Datum, in mm: x back from the server's front face, y from its centre line, z up from the underside. The tray carries a plug-in server and slides in guides taking edges 245 across and 8 high, ending at x 446.

Clinched standoffs, 5.4 bodies, at x/y: 39/±85, 60/60, 60/-30, 60/-100, 111/109, 128/-18, 128/-105, 232/-71, 312/-109, 354/-107.5, 372/-90.5, 392/-25, 415/-109; also x 273.5, 323.5, 350.5, 400.5 at y 23 and 104.5.

The cover (237.4 inside, roof underside z 28.2) turns 90° on plungers with 6.5 necks at x 437.5, z 21. Its barbs, 12 long at x 141, pull up at z 21. Their release necks cross over both sides at x 157 to 167, from z 22.1 up.

Two front arms, 22.8 high, outer faces y ±115.7, slide in to x 77. Each pulls 90 N forward through a 9 wide lance ending at x 63.7, z 16.5, which a fingertip frees from outside. Fingers reach over the +y side to disks at x 263 to 411, top z 26.6.

Pins with 2.2 shanks: x 240 (+y) and 339 (-y), z 17.5. 100,000 a year.

One folded sheet can be floor, rails and walls, so I use 1 mm galvanised steel from a progressive die, with inside bend radii of 1 mm.

The edges fold up 8 mm to make the rails, then step in to walls 235 across. That leaves 1.2 mm to the cover on each side. At the front, lips 4 mm wide fold inwards with their undersides at z 24. Between floor and lip there are 23 mm, so a 22.8 mm arm has 0.1 mm of play above and below.

The lance's window is 12 x 12, larger than the lance, so that a fingertip gets in. The cover's barbs bear on the upper edges of 15 x 8 windows.

The walls are 25 high in front and drop to 21.5 behind x 151, below the disks' tops, for the finger. The necks of the cover's barbs also pass over both walls there, with 0.6 mm to spare. The rear ears are rounded at 6.8 about the pivot. The roof passes 7.2 from it, so the cover clears them through its whole swing.

The model, in FreeCAD:

```python
"""Tray."""

import FreeCAD as App
import Part
from FreeCAD import Vector
from math import sin, tan

LENGTH = 446
WIDTH = 245
SIDES = (1, -1)  # upper and lower, as the blade stands in its chassis
TRAY_T, FLOOR_FRONT, RAIL_FRONT, RAIL_TOP = 1, 33, 44, 8
WALL_Y, WALL_FRONT, WALL_FOOT, WALL_TOP = 117.5, 37, 10, 25
WALL_IN = WALL_Y - TRAY_T
WALL_STEP, WALL_LOW = 151, 21.5  # behind the step a finger reaches the disks' ends over the wall
LIP_END, LIP_W, EAR_X, EAR_R = 60, 4, 417, 6.8  # the ears are round about the pivot, so that the cover swings over them
DENT_X, DENT_Z, DENT = 95, 17, (30, 5, 2.5)
LATCH_X, LATCH_Z, LATCH_WINDOW = 141, 21, (15, 8)  # the barb bears on the window's upper edge
PIVOT_X = 437.5
PIVOT_Z = 21
PLUNGER_NECK = 6.5
WALL_PINS, WALL_PIN_Z = ((240, 1), (339, -1)), 17.5
STANDOFF_D = 5.4
BARB_X = 68.5
BARB_Z = 16.5
BARB_L = 10
BARB_WINDOW = 12
LOCATORS = [(39, -85), (39, 85)]
PIN_SHANK = 2.2
BOARD_SCREWS = [(111, 109), (312, -109), (415, -109)]
BOARD_SCREWS += [(60, 60), (60, -30), (60, -100), (128, -18), (128, -105), (232, -71), (392, -25)]
PILLARS = ((372, -90.5), (354, -107.5))
DISK_XS = (298.5, 375.5)
DISK_Y = 10
CADDY_SCREWS = [(x, y) for x in (-25, 25) for y in (13, 94.5)]
MOUNTS = BOARD_SCREWS + list(PILLARS) + [(cx + x, DISK_Y + y) for cx in DISK_XS for x, y in CADDY_SCREWS]
STANDOFFS = MOUNTS + LOCATORS

YZ = App.Rotation(Vector(1, 1, 1), 120)  # x runs along y, y along z
XZ = App.Rotation(Vector(1, 0, 0), 90)  # y runs along z, the normal along -y


def rounded(corners):
    """A polygon of (x, y, radius) corners."""
    points = [Vector(x, y, 0) for x, y, _ in corners]
    edges, starts, ends = [], [], []
    for i, (_, _, radius) in enumerate(corners):
        corner = points[i]
        back = (points[i - 1] - corner).normalize()
        ahead = (points[(i + 1) % len(points)] - corner).normalize()
        if radius:
            half = back.getAngle(ahead) / 2
            start = corner + back * (radius / tan(half))
            end = corner + ahead * (radius / tan(half))
            middle = corner + (back + ahead).normalize() * (radius / sin(half) - radius)
            edges.append([Part.Arc(start, middle, end).toShape()])
        else:
            start = end = corner
            edges.append([])
        starts.append(start)
        ends.append(end)
    for i, end in enumerate(ends):
        edges[i].append(Part.LineSegment(end, starts[(i + 1) % len(starts)]).toShape())
    return Part.Face(Part.Wire([edge for group in edges for edge in group]))


def rounded_rectangle(length, width, radius):
    """A rectangle about the origin with round corners."""
    x, y = length / 2, width / 2
    return rounded([(-x, -y, radius), (x, -y, radius), (x, y, radius), (-x, y, radius)])


def emboss(body, plane, length, width, height, t):
    """Presses a form with a flat, round-ended top and walls of 45 degrees out of the sheet's face that lies in the plane."""
    foot = rounded_rectangle(length + 2 * height, width + 2 * height, 0.4 * width + height)
    form = foot.extrude(Vector(0, 0, t + height))  # its straight foot fills the sheet's thickness
    rim = [edge for edge in form.Edges if edge.BoundBox.ZMin > t + height / 2]
    form = form.makeChamfer(height, rim)
    form.Placement = plane * App.Placement(Vector(0, 0, -t), App.Rotation())
    hollow = form.translated(plane.Rotation.multVec(Vector(0, 0, -t)))
    return body.fuse(form).cut(hollow)


wall = WALL_Y - TRAY_T / 2
ear_end, ear_top = PIVOT_X + EAR_R, PIVOT_Z + EAR_R
inside, outside = TRAY_T, 2 * TRAY_T  # the bends' radii

# the bent sheet: floor, rails and walls
side = [(WIDTH / 2, 0, outside), (WIDTH / 2, RAIL_TOP, outside), (WALL_Y, RAIL_TOP, inside), (WALL_Y, ear_top, 0),
        (WALL_IN, ear_top, 0), (WALL_IN, RAIL_TOP - TRAY_T, outside),
        (WIDTH / 2 - TRAY_T, RAIL_TOP - TRAY_T, inside), (WIDTH / 2 - TRAY_T, TRAY_T, inside)]
section = rounded(side + [(-y, z, r) for y, z, r in reversed(side)])
section.Placement = App.Placement(Vector(FLOOR_FRONT, 0, 0), YZ)
tray = section.extrude(Vector(LENGTH - FLOOR_FRONT, 0, 0))

# the walls' outline
outline = rounded([(RAIL_FRONT, 0, 0), (LENGTH, 0, 0), (LENGTH, WALL_FOOT, 0), (ear_end, WALL_FOOT + 2, 1), (ear_end, ear_top, EAR_R),
                   (EAR_X + 3, ear_top, 2), (EAR_X - 3, WALL_LOW, 2), (WALL_STEP + 2, WALL_LOW, 1), (WALL_STEP, WALL_TOP, 2),
                   (LIP_END + 2, WALL_TOP, 0.5), (LIP_END + 2, WALL_TOP - 3, 0.5), (LIP_END, WALL_TOP - 3, 0.5), (LIP_END, WALL_TOP - 2, 0),
                   (WALL_FRONT, WALL_TOP - 2, 0), (WALL_FRONT, WALL_FOOT, 1), (RAIL_FRONT, WALL_FOOT, 0.5)])
outline.Placement = App.Placement(Vector(0, 5, 0), XZ)
kept = outline.extrude(Vector(0, -10, 0))
waste = Part.makeBox(LENGTH, 10, ear_top, Vector(0, -5, 0)).cut(kept)
for s in SIDES:
    tray = tray.cut(waste.translated(Vector(0, s * (WALL_IN + 3.5), 0)))

# the lips that hold the frame's arms down
lip_section = rounded([(WALL_Y, WALL_TOP - 3, 0), (WALL_Y, WALL_TOP, outside), (WALL_Y - LIP_W, WALL_TOP, 0),
                       (WALL_Y - LIP_W, WALL_TOP - TRAY_T, 0), (WALL_IN, WALL_TOP - TRAY_T, inside), (WALL_IN, WALL_TOP - 3, 0)])
lip_section.Placement = App.Placement(Vector(WALL_FRONT, 0, 0), YZ)
lip = lip_section.extrude(Vector(LIP_END - WALL_FRONT, 0, 0))
tray = tray.fuse(lip).fuse(lip.mirror(Vector(0, 0, 0), Vector(0, 1, 0))).removeSplitter()

latch_window = rounded_rectangle(*LATCH_WINDOW, 0.5)
latch_window.Placement = App.Placement(Vector(LATCH_X, WIDTH, LATCH_Z - LATCH_WINDOW[1] / 2), XZ)
latch_window = latch_window.extrude(Vector(0, -2 * WIDTH, 0))
# a fingertip reaches the front arm's lance through it
barb_window = rounded_rectangle(BARB_WINDOW, BARB_WINDOW, 1)
barb_window.Placement = App.Placement(Vector(BARB_X + (BARB_WINDOW - BARB_L) / 2, WIDTH, BARB_Z), XZ)
barb_window = barb_window.extrude(Vector(0, -2 * WIDTH, 0))
pivot = Part.makeCylinder(PLUNGER_NECK / 2, 2 * WIDTH, Vector(PIVOT_X, -WIDTH, PIVOT_Z), Vector(0, 1, 0))
tray = tray.cut(latch_window).cut(barb_window).cut(pivot)

for s in SIDES:
    plane = App.Placement(Vector(DENT_X, s * WALL_IN, DENT_Z), App.Rotation(Vector(1, 0, 0), s * 90))
    tray = emboss(tray, plane, *DENT, TRAY_T)
for x, s in WALL_PINS:
    pin = Part.makeCylinder(PIN_SHANK / 2 + 0.05, 2 * TRAY_T, Vector(x, s * wall - TRAY_T, WALL_PIN_Z), Vector(0, 1, 0))
    tray = tray.cut(pin)
tray = tray.cut([Part.makeCylinder(STANDOFF_D / 2, 2 * TRAY_T, Vector(x, y, -TRAY_T)) for x, y in STANDOFFS])

result = tray.removeSplitter()
Part.show(result)
```
